Needed: the end piece that centres a slider on an 18 mm tube and presses its row of magnets together. There are two per slider, so 6,000 a year.

Measure outward from the end of the magnet row, whose rings are 24.9 × 18.9.

- An O-ring 20 × 2 lies against the row and is squeezed to 1.6. It needs something to sit on, and mustn't be crushed flat if the slider is overloaded.
- A retaining washer, 24.8 × 20.4, has its inner face at 11.1.
- The housing's bore is 25.
- A plastic bush, 20.96 outside, 18.15 inside and 6.3 long, runs on the tube.
- A wiper with a flange for a 22 seat, 2 thick, lies against the washer and should keep the bush in.

The O-ring pushes with 100 N, and the slider's load adds up to 140 N along the tube.

The cover fills the space from 1.6 to 11.1, so it's 9.5 long, and 24.96 across to slip into the bore. The bush sets how close the magnets come to the tube, so its seat must be true to the outside. I turn both from 6061-T6 tube in one holding, then the other end.

Toward the magnets a hub, 20.1 in diameter and 1.2 long, carries the O-ring. It ends 0.4 short of the row, so overload closes that gap and metal meets metal before the O-ring is crushed.

Inside, a shoulder with an 18.5 hole clears the tube. Then come the bush's 21 seat, 6.5 long, and the wiper's 22 seat, 2 deep. The wiper closes the bush in with 0.2 of end play, and needs no fastener. Outside, a 23.5 waist, 4 wide, leaves a guiding land at each end.

The model, in build123d:

```python
"""Slider cover. z = 0 on the face that presses the O-ring."""

from build123d import *

SLIP_PLAY = 0.04
EDGE = 0.3
SMALL_EDGE = 0.2
MAGNETS = 4
MAGNET_T, POLE_T = 4, 2
POLE_PITCH = MAGNET_T + POLE_T
STACK_L = MAGNETS * POLE_PITCH + POLE_T
BODY_L = 57
BODY_BORE = 25
CLIP_LIP = 2.2
CLIP_T = 1.2
STACK_CORD = 2
STACK_SQUEEZE = 0.4
COVER_Z = STACK_CORD - STACK_SQUEEZE  # from the stack
WASHER_T = 1
COVER_OD, COVER_ID = BODY_BORE - SLIP_PLAY, 18.5
COVER_L = (BODY_L - STACK_L) / 2 - CLIP_LIP - CLIP_T - WASHER_T - COVER_Z
COVER_HUB_D, COVER_HUB_L = 20.1, 1.2  # carries the O-ring, and meets the stack under overload
COVER_WAIST_D, COVER_WAIST_AT, COVER_WAIST_W = 23.5, 2, 4
BUSH_SEAT_D = 21
BUSH_SEAT_Z = 1
SCRAPER_SEAT_D = 22
SCRAPER_FLANGE_T = 2
BASE = (Align.CENTER, Align.CENTER, Align.MIN)


def round_step(d, z0, z1, mode=Mode.ADD):
    """A diameter about the z axis, from z0 up to z1."""
    with Locations((0, 0, z0)):
        Cylinder(d / 2, z1 - z0, align=BASE, mode=mode)


def groove(inner_d, outer_d, z, width):
    """A ring-shaped cut from z upward."""
    with BuildSketch(Plane.XY.offset(z), mode=Mode.PRIVATE) as ring:
        Circle(outer_d / 2)
        Circle(inner_d / 2, mode=Mode.SUBTRACT)
    extrude(ring.sketch, amount=width, mode=Mode.SUBTRACT)


def rims(piece, *places):
    """The circular edges about the z axis at each (diameter, z)."""
    circles = piece.edges().filter_by(GeomType.CIRCLE)
    return [e for d, z in places for e in circles if abs(e.radius - d / 2) + (e.arc_center - Vector(0, 0, z)).length < 0.001]


scraper_z = COVER_L - SCRAPER_FLANGE_T
with BuildPart() as cover:
    round_step(COVER_OD, 0, COVER_L)
    round_step(COVER_HUB_D, -COVER_HUB_L, 0)
    round_step(COVER_ID, -COVER_HUB_L, COVER_L, Mode.SUBTRACT)
    round_step(BUSH_SEAT_D, BUSH_SEAT_Z, COVER_L, Mode.SUBTRACT)
    round_step(SCRAPER_SEAT_D, scraper_z, COVER_L, Mode.SUBTRACT)
    groove(COVER_WAIST_D, BODY_BORE, COVER_WAIST_AT, COVER_WAIST_W)
    chamfer(rims(cover, (COVER_OD, 0), (COVER_OD, COVER_L), (SCRAPER_SEAT_D, COVER_L)), EDGE)
    chamfer(rims(cover, (COVER_HUB_D, -COVER_HUB_L), (BUSH_SEAT_D, scraper_z)), SMALL_EDGE)

result = cover.part
```
